One of two opposed levers that grip a 5 mm plastic sprue with about 7 N, this part turns on a shoulder screw 3 mm thick and 5 mm long, 9.3 mm behind the sprue's centre and 5.45 mm below the centre line. A piston on that line, its axis 4.2 mm above the floor under the jaw, with a 3.6 mm nose and a cone of 25 degrees to its axis, starts its cone 20.4 mm behind the sprue's centre and advances 3 mm toward it, to push the lever's tail outward; a spring of 2 mm diameter, 5.3 mm behind the centre and standing across the line, opens the jaws again to 6.5 mm. The lever lies in a channel that ends 8.2 mm from the centre line, passes a fixed post 4.4 mm wide on that line, from 11.3 to 16.3 mm behind the sprue's centre, and must reach at least 9 mm above the channel's floor at the sprue; 150 a year, running dry in a clean room.

The cone slides on the tail at every stroke, without grease, so the jaw is hardened stainless 420. It is milled from bar, and its 3.03 mm eye is ground after hardening.

The tail is a slim arm ending in a 1.2 mm radius, 10.9 mm behind the pivot. A 3 mm stroke spreads it by 3 × tan 25° = 1.4 mm and turns the jaw by 7 to 8 degrees. The finger, about as far in front, closes by 1.3 mm, so two jaws go from 6.5 to about 4 mm and grip the sprue on the way.

The body is 4.8 mm thick, which leaves 0.2 mm of play under the screw's head. The finger rises to 10 mm, has a fillet at its foot and a 1.7 x 1 mm bevel on the inner edge of its free end.

Round the eye the wall is only 0.7 mm, but 7 N at 9.3 mm bends it to about 6 MPa. A 2.2 mm pocket, 1.2 mm deep, keeps the spring in place.

CAD program (build123d, mm):

```python
"""Lower jaw.

The origin is the pivot's axis at the body's underside, 9.3 mm behind the sprue's centre. X runs away from the sprue, Y toward the centre line, Z up from the channel's floor.
"""

import math
from collections import namedtuple
from build123d import *

ABSORBER_THREAD = (20, 1.5)
G_1_8 = (9.73, 0.907)
CUPS = [(-1.5, 13.4), (-1.5, -13.4), (13.8, 0)]
CUP_POST = (5, 4.4)
PISTON_NOSE = (3.6, 1.1)
PISTON_CONE = 25
CHUCK_STROKE = 3
POST_U = CUPS[2][0] + CUP_POST[0] / 2  # the middle cup's post seats the piston's spring, and stops its nose
PISTON_U = POST_U + CHUCK_STROKE
JAW_PIVOT = (9.3, 5.45)
JAW_EYE = 2.2
JAW_T = 4.8
JAW_TAIL_U = 20.2
JAW_TAIL_R = 1.2
FINGER_U, FINGER_W, FINGER_H, FINGER_FILLET, FINGER_LEAD = (-3.5, 2.5), 3.4, 10, 0.76, (1.7, 1)
JAW_BORE = 3
JAW_COIL = (2, 0.3)
JAW_SPRING_U, JAW_SPRING_SEAT = 5.3, 1.2
PITCH = {2: 0.4, 2.5: 0.45, 3: 0.5, 4: 0.7, 5: 0.8, 6: 1, 8: 1.25, 10: 1.5, G_1_8[0]: G_1_8[1], ABSORBER_THREAD[0]: ABSORBER_THREAD[1]}
UP = (0, 0, 1)
Holes = namedtuple("Holes", "kind d depth out points through head")


def drilled(d, depth, out, points, through=True):
    return Holes("drill", d, depth, out, points, through, None)


def pilot(holes):
    """Diameter and depth of the drill that makes these holes, or opens them for the tap or reamer."""
    if holes.kind == "tap":
        d = holes.d - PITCH[holes.d]
        return round(d, 2 if d < 3 else 1), holes.depth + 2 * PITCH[holes.d]
    if holes.kind == "ream":
        return round(holes.d - 0.2, 1), holes.depth + 1
    return holes.d, holes.depth


def turned(outline):
    """A solid of revolution about Z from (radius, z) corners."""
    with BuildPart() as solid:
        with BuildSketch(Plane.XZ):
            Polygon(*outline, align=None)
        revolve(axis=Axis.Z)
    return solid.part


def cut_holes(table):
    """Cuts a table of holes into the piece that is being built."""
    for holes in table:
        r = holes.d / 2
        wall = [(holes.head[0] / 2, 0), (holes.head[0] / 2, -holes.head[1]), (r, -holes.head[1])] if holes.head else [(r, 0)]
        wall.append((r, -holes.depth))
        d, depth = pilot(holes)
        if holes.through:
            wall.append((0, -holes.depth))
        else:
            wall += [(d / 2, -holes.depth), (d / 2, -depth)] if holes.kind != "drill" else []
            wall.append((0, -depth - d / 2 / math.tan(math.radians(59))))
        tool = turned([(0, 1), (wall[0][0], 1), *wall[1:]])
        with Locations(*[Plane(point, z_dir=holes.out) for point in holes.points]):
            add(tool, mode=Mode.SUBTRACT)


def pear(big, small, reach):
    """The upper half of the outline round two circles, the second one reach along X."""
    s = (big - small) / reach
    c = math.sqrt(1 - s * s)
    with BuildSketch() as half:
        with BuildLine():
            RadiusArc((-big, 0), (big * s, big * c), big)
            Line((big * s, big * c), (reach + small * s, small * c))
            RadiusArc((reach + small * s, small * c), (reach + small, 0), small)
            Line((reach + small, 0), (-big, 0))
        make_face()
    return half.sketch


NOSE_R = PISTON_NOSE[0] / 2
CONE_SLOPE = math.tan(math.radians(PISTON_CONE))
JAW_TAIL_V = NOSE_R + (JAW_TAIL_U - PISTON_U - PISTON_NOSE[1]) * CONE_SLOPE + (JAW_TAIL_R + 0.01) / math.cos(math.radians(PISTON_CONE))


def jaw_holes(side):
    return [drilled(JAW_BORE + 0.03, JAW_T, UP, [(0, 0, JAW_T)]),  # ground after hardening
            drilled(JAW_COIL[0] + 0.2, JAW_SPRING_SEAT, (0, -side, 0), [(JAW_SPRING_U - JAW_PIVOT[0], -side * JAW_EYE, JAW_T / 2)], False)]


def make_upper_jaw():
    tail = Vector(JAW_TAIL_U, JAW_TAIL_V) - Vector(JAW_PIVOT)
    with BuildSketch() as lever:
        add(pear(JAW_EYE, JAW_TAIL_R, tail.length))
        mirror(about=Plane.XZ)
    with BuildPart() as jaw:
        with BuildSketch():
            add(lever.sketch, rotation=math.degrees(math.atan2(tail.Y, tail.X)))
            Rectangle(JAW_PIVOT[0] - FINGER_U[0], 2 * JAW_EYE, align=(Align.MAX, Align.CENTER))
        extrude(amount=JAW_T, dir=UP)
        with BuildSketch() as finger:
            with Locations((FINGER_U[0] - JAW_PIVOT[0], -JAW_EYE)):
                Rectangle(FINGER_U[1] - FINGER_U[0], FINGER_W, align=Align.MIN)
            fillet(finger.vertices().sort_by(Axis((0, 0, 0), (1, 1, 0)))[-1], 1)
        extrude(amount=FINGER_H)
        foot = [edge for edge in jaw.edges() if abs(edge.center().Z - JAW_T) < 0.01 and edge.center().X < FINGER_U[1] - JAW_PIVOT[0] + 0.01]
        fillet([edge for edge in foot if edge.center().X > FINGER_U[0] - JAW_PIVOT[0] + 0.01 and abs(edge.center().Y) < JAW_EYE - 0.01], FINGER_FILLET)
        with BuildSketch(Plane.XY.shift_origin((FINGER_U[0] - JAW_PIVOT[0], -JAW_EYE, 0))):  # the lead-in for the sprue
            Polygon((0, 0), (FINGER_LEAD[0], 0), (0, FINGER_LEAD[1]), align=None)
        extrude(amount=FINGER_H, mode=Mode.SUBTRACT)
        cut_holes(jaw_holes(1))
    return jaw.part


with BuildPart() as jaw:
    add(mirror(make_upper_jaw(), Plane.XZ, mode=Mode.PRIVATE))

result = jaw.part
```
